- Frame of a 76 g toy quadcopter: holds battery, flight board, four arms and both body shells. 100,000 a year.
- Datum: body centre; +y to the tail, z up; mm.
- Battery 20 x 9.5 x 38, inserted from the tail by hand. Underside z -7.45, front face y -15, with a 1.7 pad ahead of it. Fingers must reach its rear end.
- Flight board 27.6 x 30 x 0.8, underside z 4.8; holes at (±11.8, 0), locating hole 1.3 at (-7.8, -13.2). The battery's plug slides onto its top from behind, at x -7.1.
- Arm roots at y ±8.25: 4.8 wide, z -2.3 to 1.95, inner ends x ±11.9, pilot holes x ±13.5, open below.
- End caps must stop at x ±18.5.
- Upper shell bosses: (±8.3, -20) and (±13.1, 19), ends z 1.2. Lower shell posts: (±12.4, ±14.6), ends z -8.75.
- Worst load: 9 N upward at one rotor, (42, 42).

Everything in the craft is located from this piece, so it is one ABS injection moulding rather than a bolted frame.

The battery bay is a closed tunnel, which is stiff for its mass. One long slide forms it, so it is drafted 0.55° from 20.4 x 9.75 mm at the front. Its mouth flares between two guides, and deck and floor are cut back at the rear to let fingers reach the cell.

Each arm root lies on a 1.7 mm shelf between two cheeks, which keep it straight in plan. A screw from below clamps it. The screw, the shelf and the end cap's socket round the arm take the twist from a rotor far to the side, 9 N x 33.75 mm = 304 N mm; the cheeks are only 2.3 mm high and stand 0.1 mm clear of the root. The outer cheeks run on to x 18.45 and stop the end caps.

Bosses, four rests and a pin carry the board level and one way round. A ramp at the rear lifts the battery's plug onto the board. Its crest is at z 5.7, 0.1 mm above the board's top: with a crest 0.1 mm below the top, the plug's front edge could catch on the board, and a flush one would still leave a step of 0.08 mm at a board 10% too thick. The plug is held by its leads alone, so it can rest on the crest, 0.1 mm clear of the board there. Windows in the deck save mass.

CAD program (CadQuery, mm):

```python
"""Tray."""

from math import radians, tan
import cadquery as cq

WALL = 1.0
PLATE = 1.1
FINE_DRAFT = 0.7
PLAY = 0.1
LEAD_IN = 0.3
PILOT_D = 1.1
CLEAR_D = 1.6
BOSS_D = 3.0
NOSE = 24.7
ARM_Y = 8.25
ARM_H = 4.6
TENON_W = 4.8
TENON_FOOT = -ARM_H / 2
ARM_SCREW_X = 13.5
SHELF_X = 15.4
SHELF_T = 1.7
SOCKET_X = 18.5
CELL_W = 20
CELL_H = 9.5
CELL_Z = -7.45
BAY_FRONT, DECK_REAR, TRAY_REAR, TRAY_X, TRAY_TOP, TRAY_FOOT = -16.7, 15, 20.6, 11.6, 3.6, -8.75
BAY_DRAFT, MOUTH_Y, MOUTH_FLARE, GUIDE_H = 0.55, (19.8, 22.3), (1.75, 1.4), 6.5  # the bay's mouth flares between two guides
UPPER_SCREWS, LUG_T = [(s * x, y) for x, y in ((8.3, -20), (13.1, 19)) for s in (-1, 1)], 1.2
LOWER_SCREWS = [(s * 12.4, y) for y in (-14.6, 14.6) for s in (-1, 1)]
BOARD_T = 0.8
FLIGHT_L = 30
FLIGHT_Z = 4.8
FLIGHT_SCREWS = [(-11.8, 0), (11.8, 0)]
FLIGHT_RESTS, KEY_PIN, KEY_PIN_D = [(s * 7.8, y) for y in (-13.2, 13.4) for s in (-1, 1)], (-7.8, -13.2), 1.2
POWER_W = 5.4
POWER_X = -7.1
CORNERS = {"rear right": (1, 1), "front left": (-1, -1), "rear left": (-1, 1), "front right": (1, -1)}
FLIGHT_TOP = FLIGHT_Z + BOARD_T


def slope(angle):
    return tan(radians(angle))


def rounded(width, height, r):
    """A rectangle with rounded corners."""
    return cq.Sketch().rect(width, height).vertices().fillet(r).reset()


def block(xs, ys, zs):
    """A box between two values of each coordinate."""
    centre = tuple(sum(v) / 2 for v in (xs, ys, zs))
    return cq.Workplane("XY", origin=centre).box(*(abs(b - a) for a, b in (xs, ys, zs)))


def post(places, d, tip, root, draft=FINE_DRAFT):
    """Round bosses or cored holes along z, d across at the tip and drafted toward the root."""
    height = abs(root - tip)
    start, direction = cq.Vector(0, 0, 0), cq.Vector(0, 0, root - tip)
    if draft:
        solid = cq.Solid.makeCone(d / 2, d / 2 + height * slope(draft), height, start, direction)
    else:
        solid = cq.Solid.makeCylinder(d / 2, height, start, direction)
    return (
        cq.Workplane("XY", origin=(0, 0, tip))
        .pushPoints(places)
        .eachpoint(lambda loc: solid.moved(loc), useLocalCoordinates=True)
    )


def bore(body, places, d, mouth, floor, lead=LEAD_IN):
    """Straight holes along z with a lead-in at the mouth."""
    body = body.cut(post(places, d, floor, mouth, 0))
    return body.cut(post(places, d - 0.02, mouth + (lead if floor > mouth else -lead), mouth, 35))


def rib(xs, ys, tip, root):
    """A drafted rib along z, of that size at its tip."""
    grow = 2 * abs(root - tip) * slope(FINE_DRAFT)
    width, length = abs(xs[1] - xs[0]), abs(ys[1] - ys[0])
    return (
        cq.Workplane("XY", origin=(sum(xs) / 2, sum(ys) / 2, tip))
        .rect(width, length)
        .workplane(offset=root - tip)
        .rect(width + grow, length + grow)
        .loft(ruled=True)
    )


def battery_bay(end):
    """The drafted tunnel for the cell, from its front wall through the flared mouth to y = end."""
    outlines = []
    for y, (wider, higher) in ((BAY_FRONT, (0, 0)), (MOUTH_Y[0], (0, 0)), (MOUTH_Y[1], MOUTH_FLARE), (end, MOUTH_FLARE)):
        grow = 2 * (y - BAY_FRONT) * slope(BAY_DRAFT)
        outline = rounded(CELL_W + 0.4 + grow + 2 * wider, CELL_H + 0.25 + grow + 2 * higher, 0.5)
        outlines.append(outline.moved(cq.Location(cq.Vector(0, 0, y))))
    plane = cq.Plane((0, 0, CELL_Z + (CELL_H + 0.25) / 2), (1, 0, 0), (0, 1, 0))
    return cq.Workplane(plane).placeSketch(*outlines).loft(ruled=True)


front = BAY_FRONT - WALL
plan = cq.Workplane("XY", origin=(0, (front + TRAY_REAR) / 2, 0)).placeSketch(rounded(2 * TRAY_X, TRAY_REAR - front, 0.5))
tray = plan.extrude(TRAY_TOP, taper=FINE_DRAFT, combine=False)
tray = tray.union(plan.extrude(TRAY_FOOT, taper=FINE_DRAFT, combine=False))

# Shelves with cheeks for the arms; the outer cheeks run on as stops for the end caps, and so set the body's width
for sx, sy in CORNERS.values():
    seat, cheek = TENON_W / 2 + PLAY, TENON_W / 2 + PLAY + PLATE + PLAY
    tray = (
        tray.union(rib((sx * (TRAY_X - 0.6), sx * (SHELF_X - 0.05)), (sy * ARM_Y - cheek, sy * ARM_Y + cheek), TENON_FOOT - SHELF_T, 0))
        .union(rib((sx * (SHELF_X - 1), sx * (SOCKET_X - 0.05)), (sy * (ARM_Y + seat + PLAY), sy * (ARM_Y + cheek)), TENON_FOOT - SHELF_T, 0))
        .cut(block((sx * TRAY_X, sx * SOCKET_X), (sy * ARM_Y - seat, sy * ARM_Y + seat), (TENON_FOOT, 0)))
    )
tray = tray.cut(
    cq.Workplane("XY", origin=(0, 0, TENON_FOOT))
    .rarray(2 * ARM_SCREW_X, 2 * ARM_Y, 2, 2)
    .circle(CLEAR_D / 2)
    .extrude(-SHELF_T)
)

# Guides for the cell; bosses for the lower shell and the flight board; lugs for the upper shell
start, end, tip = MOUTH_Y[0] - 0.2, MOUTH_Y[1], TRAY_X + MOUTH_FLARE[0] + 0.15
for s in (-1, 1):
    guide = [(s * x, y) for x, y in ((TRAY_X - 2, start), (TRAY_X - PLAY, start), (tip, end), (TRAY_X - 2, end))]
    tray = tray.union(cq.Workplane("XY").polyline(guide).close().extrude(-GUIDE_H, taper=FINE_DRAFT))
tray = tray.union(post(LOWER_SCREWS, BOSS_D, TRAY_FOOT, 0))
tray = tray.union(post(FLIGHT_SCREWS, BOSS_D, FLIGHT_Z, 0))
for x, y in UPPER_SCREWS:
    place = (x, y + 1, 0) if y < 0 else (x - x / abs(x) * 0.5, y, 0)
    lug = rounded(*((3.6, 5.6) if y < 0 else (4.4, 3.2)), 1)
    tray = tray.union(cq.Workplane("XY", origin=place).placeSketch(lug).extrude(LUG_T))
tray = tray.union(post(FLIGHT_RESTS, 1.8, FLIGHT_Z, TRAY_TOP))
tray = tray.union(post([KEY_PIN], KEY_PIN_D - 0.2, FLIGHT_TOP + 0.3, FLIGHT_Z, draft=4))

# Deck and floor end short, so that fingers reach the cell; windows save weight
tray = tray.cut(
    cq.Workplane("XY", origin=(0, TRAY_REAR, TRAY_FOOT))
    .placeSketch(rounded(CELL_W - 1, 2 * (TRAY_REAR - DECK_REAR), 1))
    .extrude(TRAY_TOP - TRAY_FOOT)
)

# A ramp leads the battery's mated plugs up onto the flight board; its crest stands above the board's edge, so that they can't catch
edge = FLIGHT_L / 2 + 2 * PLAY
ramp = [
    (DECK_REAR - 0.5, 2),
    (DECK_REAR - 0.5, TRAY_TOP),
    (edge, TRAY_TOP),
    (edge + 0.05, FLIGHT_TOP + PLAY),
    (edge + 0.8, FLIGHT_TOP + PLAY),
    (TRAY_REAR - PLAY, TRAY_TOP + PLAY),
    (TRAY_REAR - PLAY, 2),
]
tray = tray.union(cq.Workplane("YZ", origin=(POWER_X - POWER_W / 2, 0, 0)).polyline(ramp).close().extrude(POWER_W))
tray = tray.cut(battery_bay(NOSE))
for y, width in ((-9.5, 13), (1.5, 18.4)):
    tray = tray.cut(cq.Workplane("XY", origin=(0, y, TRAY_TOP)).placeSketch(rounded(width, 9.5, 2)).extrude(-2))
tray = bore(tray, LOWER_SCREWS, PILOT_D, TRAY_FOOT, TRAY_FOOT + 4.6)
tray = tray.cut(post(LOWER_SCREWS, PILOT_D + 0.2, TRAY_FOOT + 4.6, 0))
tray = bore(tray, FLIGHT_SCREWS, PILOT_D, FLIGHT_Z, 0)
tray = tray.cut(post(UPPER_SCREWS, CLEAR_D, 0, LUG_T, 0))

result = tray
```
